An encoder disc has to turn with a motor shaft and keep its distance from a reader. Design the piece that carries it, 30,000 a year.

Zero is the rear face of the bearing's inner ring, 8.5 mm across, which turns with the shaft; count away from the motor. The shaft is 4.98 mm thick and ends at 14.5 mm, with a flat 0.5 mm deep from 7 mm to its end.

The glass disc is 27.5 mm across and 0.5 mm thick, with an 8 mm hole. Its front face belongs at 11.85 mm. The reader's face is at 13.1 mm, 12.7 mm from the axis, and works with a gap of 0.5 to 1 mm. A fixed board starts at 14.1 mm.

Between 3 and 6.1 mm the piece passes a fixed hole 8.4 mm wide. Screw heads stand 8.5 mm from the axis, up to 8.2 mm.

Speed is 1,500 rpm, with quick reversals. It must come off for service.

One length of this piece sets the reader's gap, from the bearing to the disc. I let the piece stop on the inner ring itself, so nobody has to set the gap: 11.85 mm to the disc seat leaves 0.75 mm, the middle of the allowed range.

Brass C360 turns fast and cleanly and takes a small thread well. Bore, disc seat and spigot are cut in one chucking, so the disc runs true.

The sleeve is 7.6 mm across and 6.65 mm long. It clears the fixed hole by 0.4 mm all round and touches only the inner ring. Behind it the body widens to 12 mm, inside the screw heads, and gives an M2.5 cross hole 3.5 mm of thread. The set screw meets the shaft's flat at 8.85 mm and can be loosened for service.

A 14 mm flange backs the glass and gives it a glue face. A 7.96 mm spigot, 0.8 mm high, centres it and ends 1.45 mm short of the board.

CAD program (build123d, mm):

```python
"""Hub. z = 0 is the front of its 12 mm body, 6.65 mm from the bearing's inner ring, and z runs away from the motor; the sleeve reaches through the fixed hole to that ring."""

from build123d import *

FRONT_CAP = 9
REAR_CAP = 11
SHEET, STATOR_SHEETS = 0.5, 56
STACK = STATOR_SHEETS * SHEET
STACK_END = FRONT_CAP + STACK
BODY = STACK_END + REAR_CAP
LEAD_IN = 0.3
M25 = 2.5
ROTOR_SETBACK = 1.5  # from the stator stack's rear end to the rotor's
ROTOR_END = STACK_END - ROTOR_SETBACK
SHAFT_D = 5
BEARING_W = 5
SPACER = 3
REAR_BEARING_Y = ROTOR_END + SPACER
REAR_SHOULDER_Y = REAR_BEARING_Y + BEARING_W
BOARD_HEIGHT = 9.6  # over the rear cap
BOARD_Y = BODY + BOARD_HEIGHT
READER_HEIGHT = 1
READER_GAP = 0.75
DISC = 0.5
DISC_Y = BOARD_Y - READER_HEIGHT - READER_GAP - DISC
HUB_D, HUB, HUB_FLANGE_D, HUB_FLANGE, HUB_SPIGOT_D, HUB_SPIGOT = 12, 4.4, 14, 0.8, 7.96, 0.8
HUB_Y = DISC_Y - HUB_FLANGE - HUB
SLEEVE_D, SLEEVE = 7.6, HUB_Y - REAR_SHOULDER_Y  # the hub's sleeve stops on the rear bearing's inner ring, and so sets the gap


def ring_of(points):
    """The body that an (r, z) outline sweeps about z; a third number rounds that corner."""
    with BuildPart() as ring:
        with BuildSketch(Plane.XZ) as section:
            Polygon(*[p[:2] for p in points], align=None)
            for r, z, radius in (p for p in points if len(p) > 2):
                fillet(section.vertices().sort_by_distance((r, z, 0))[0], radius)
        revolve(axis=Axis.Z)
    return ring.part


bore, sleeve, seat, c = SHAFT_D / 2, SLEEVE_D / 2, HUB + HUB_FLANGE, LEAD_IN
with BuildPart() as hub:
    add(ring_of([(bore, c - SLEEVE), (bore + c, -SLEEVE), (sleeve - c, -SLEEVE), (sleeve, c - SLEEVE), (sleeve, 0),
                 (HUB_D / 2 - c, 0), (HUB_D / 2, c), (HUB_D / 2, HUB), (HUB_FLANGE_D / 2, HUB), (HUB_FLANGE_D / 2, seat),
                 (HUB_SPIGOT_D / 2, seat), (HUB_SPIGOT_D / 2, seat + HUB_SPIGOT - c), (HUB_SPIGOT_D / 2 - c, seat + HUB_SPIGOT), (bore, seat + HUB_SPIGOT)]))
    with Locations(Plane((HUB_D / 2, 0, HUB / 2), z_dir=(1, 0, 0))):
        Hole(M25 / 2, HUB_D / 2)

result = hub.part
```
